The hollow output shaft of a hoist's lift gearbox sticks out 28 mm from the gearbox face; it is 60 mm across, turns at 23 rpm and is fixed to the shaft inside it by a 12 mm cross pin, 14 mm out from the face. Enclose it against fingers and acid mist, and make sure that the pin cannot work its way out. The face is flat to 160 mm across and has four M10 threads, 20 mm deep, on a 130 mm circle, and 20 covers are wanted each year.

Nothing loads this cover except a pin that might creep, so acid resistance decides the material: polypropylene, which needs no paint. At 20 a year it is turned from bar, as no mould would pay.

It is a cap with a flange. The bore is 64 mm across and 31 mm deep, which leaves 2 mm round the turning shaft and 3 mm beyond its end. The 2 mm also holds the pin: if it creeps, it meets the bore while still deep in both shafts.

The cap is 74 mm outside, so its wall is 5 mm, and the closed end is 5 mm too. The flange is 150 mm across, inside the gearbox's flat face, and 8 mm thick.

Two 11 mm holes, opposite each other on the 130 mm circle, are enough for so light a part. The other two threads stay free.

The part in CadQuery (millimetres):

```python
"""Lift shaft cover. It also keeps the gearbox's cross pin from working out."""

import cadquery as cq

LEAD_IN = 0.6  # chamfer on turned edges
CLEAR = {4: 4.5, 5: 5.5, 6: 6.6, 8: 9, 10: 11, 12: 13.5, 16: 17.5}  # ISO 273 medium
COVER_T = 8
COVER_OUT, COVER_IN = [(150, COVER_T), (74, 28)], [(64, 31)]
LIFT_PCD, LIFT_SCREW = 130, 10

(flange_d, flange_t), (cap_d, cap_h) = COVER_OUT
bore_d, bore_depth = COVER_IN[0]

result = (
    cq.Workplane("XY")
    .circle(flange_d / 2)
    .extrude(flange_t)
    .edges("%CIRCLE")
    .chamfer(LEAD_IN)
    .faces(">Z")
    .workplane()
    .circle(cap_d / 2)
    .extrude(cap_h)
    .faces(">Z")
    .edges()
    .chamfer(LEAD_IN)
    .faces("<Z")
    .workplane()
    .hole(bore_d, bore_depth)
    .faces("<Z")
    .edges(cq.selectors.RadiusNthSelector(0))
    .chamfer(LEAD_IN)
    .faces(">Z")
    .workplane()
    .polarArray(LIFT_PCD / 2, 45, 360, 2)
    .hole(CLEAR[LIFT_SCREW])
)
```
